A robot's drive shaft plugs into the hollow output shaft of its gearbox. Something at the inboard end has to stop it from being pulled out.

- Hollow shaft: 55 mm outside, 38 mm bore, with a keyway that reaches 22.3 mm from the axis. Its flat end is the datum.
- The drive shaft's end lies 16 mm inside the datum, and has a central M12 thread 24 mm deep.
- The part turns with both shafts, and may not stand out past the hollow shaft's rim.
- Pull: 4.5 kN outward, if half the robot's weight acts sideways on one track.
- It sits in the cooled hull and must come off with one tool.
- 120 a year.

A flat disc under an M12 screw does the job, laser cut from 6 mm stainless 304 and tumbled to take off the burr. It needs no machining, as it only has to lie flat on the hollow shaft's end.

The disc is 52 mm across. It laps the 38 mm bore by 7 mm all round, covers the keyway and stays 1.5 mm inside the rim. The hole is 13 mm, to clear M12.

The screw's head pulls the middle into the bore, so the disc bends across its diameter. With 4.5 kN, each half sees about 16 N m. The section through the hole is (52 − 13) × 6² / 6 = 234 mm³, which gives 69 MPa. At a yield of about 205 MPa the disc bears some 13 kN in all, so the screw may only be tightened lightly and needs thread lock.

The part in build123d (millimetres):

```python
"""Shaft washer."""

from build123d import *

THICK = 6
CLEAR = {3: 3.4, 4: 4.5, 5: 5.5, 6: 6.6, 8: 9, 10: 11, 12: 13, 16: 18}


def discs(d, *places):
    with BuildSketch() as sketch:
        with Locations(*places):
            Circle(d / 2)
    return sketch.sketch


CUT = Mode.SUBTRACT


def lying(shape, t, *holes):
    """A flat plate that lies on z = 0."""
    with BuildPart() as plate:
        with BuildSketch():
            add(shape)
            for hole in holes:
                add(hole, mode=CUT)
        extrude(amount=t)
    return plate.part


result = lying(discs(52, (0, 0)), THICK, discs(CLEAR[12], (0, 0)))
```
